The speed regulator of a clockwork toy has a fast shaft, with a pinion below its lower bearing plate and a star wheel above it.

Datum: top of the lower plate.
- Lower plate: 0.5 mm thick, 2.1 mm hole. Upper plate: underside at +4.4 mm, 0.4 mm thick, 1.7 mm hole.
- Pinion: 1.45 mm bore, 2.0 mm long, top at −0.75 mm. It goes on from below once the shaft is in its plate.
- Star wheel: 0.5 mm thick, 2.6 mm hole, underside at +1.9 mm. It goes on from above.
- Neither may slip at 7 N mm. The driving wheel pushes the pinion sideways with 2.7 N at −1.8 mm.
- About 200 turns a minute, up to 280; plain oiled bearings.
- Ends no higher than +6 mm. 100,000 a year.

A stepped pin 8.6 mm long in this quantity is headed from C10C wire, in four blows, rather than turned.

The order of fitting sets the steps. The pinion's seat is 1.5 mm, thin enough to pass the lower hole; it is knurled for the press fit and ends on a shoulder that fixes the pinion's height. Above it a 2.0 mm journal runs in the lower plate.

A 3.2 mm collar rests on that plate and carries the star wheel at +1.9 mm. The wheel sits on a 2.6 mm seat, which staking swells tight in its hole, and is held by metal staked over it to 3.2 mm.

The upper journal is 1.6 mm, with a shoulder 0.25 mm under the plate as end play. The pinion's side push acts 1.05 mm below its shoulder: 2.8 N mm on 1.5 mm, under 10 MPa, so the overhang is harmless.

The part in CadQuery (millimetres):

```python
"""Star spindle. Heights are from the floor under the toy: the top of the lower plate, here the bridge, lies at BRIDGE_TOP = 23.6.
The cock is the upper plate."""

import cadquery as cq

PLATE = 0.5  # bridge and star wheel
PIVOT_D = 2.0
STAKE_H, SEAT_PLAY = 0.4, 0.05  # a staked lip; a seat is so much under its hole until the stake swells it
SPINDLE_OUT = 0.7
LEAD_IN = 0.3
TOOTH_T = 0.6
TOOTH_Z = 16.6  # underside of the lowest plate of the motor, whose top wheel drives the pinion
BARREL_Z = TOOTH_Z + TOOTH_T
BARREL_H = 4.4
WHEEL_Z = BARREL_Z + BARREL_H
BRIDGE_Z = WHEEL_Z + 1.5
BRIDGE_TOP = BRIDGE_Z + PLATE
PINION_L = 2.0
PINION_SEAT_D = 1.5
STAR_Z = BRIDGE_TOP + 1.9
JOURNAL_D, SPINDLE_SEAT_D, SPINDLE_COLLAR_D, REGULATOR_PLAY = 1.6, 2.6, 3.2, 0.25  # JOURNAL_D is the upper journal; the lower one is PIVOT_D thick
COCK_T = 0.4
COCK_Z = BRIDGE_TOP + 4.4
SPINDLE_SHOULDER = COCK_Z - REGULATOR_PLAY


def staked_seat(z, t, seat_d, lip_d, shank_d, staked):
    """Radius and height of a seat that rises from z through a piece t thick and ends on a shank.
    Until it is staked, it is longer by the metal of its lip, and ends in a cone."""
    seat, lip, shank, slim = seat_d / 2, lip_d / 2, shank_d / 2, (seat_d - SEAT_PLAY) / 2
    if staked:
        return [(seat, z), (seat, z + t), (lip, z + t), (lip, z + t + STAKE_H), (shank, z + t + STAKE_H)]
    top = z + (t * (seat**2 - shank**2) + STAKE_H * (lip**2 - shank**2)) / (slim**2 - shank**2)
    return [(slim, z), (slim, top - LEAD_IN), (shank, top + LEAD_IN)]


PINION_Z = BRIDGE_Z - REGULATOR_PLAY - PINION_L


def spindle_profile(z, t, staked):
    """Radius and height, from the bridge up, for a piece t thick that lies at height z and is staked from above."""
    journal, shank, collar = JOURNAL_D / 2, PIVOT_D / 2, SPINDLE_COLLAR_D / 2
    top = COCK_Z + COCK_T + SPINDLE_OUT
    return [(shank, BRIDGE_TOP), (collar, BRIDGE_TOP), (collar, z), *staked_seat(z, t, SPINDLE_SEAT_D, SPINDLE_COLLAR_D, PIVOT_D, staked),
            (shank, SPINDLE_SHOULDER), (journal, SPINDLE_SHOULDER), (journal, top - LEAD_IN), (journal - LEAD_IN, top), (0, top)]


def star_spindle_profile(staked):
    """The pinion's knurled seat is thin enough to pass the bearing, and ends on a shoulder."""
    seat, foot, shoulder = PINION_SEAT_D / 2, PINION_Z - LEAD_IN, PINION_Z + PINION_L
    return [(0, foot), (seat - LEAD_IN, foot), (seat, PINION_Z), (seat, shoulder), (PIVOT_D / 2, shoulder), *spindle_profile(STAR_Z, PLATE, staked)]


staked = True
profile = star_spindle_profile(staked)

result = cq.Workplane("XZ").polyline(profile).close().revolve(360, (0, 0), (0, 1))
```
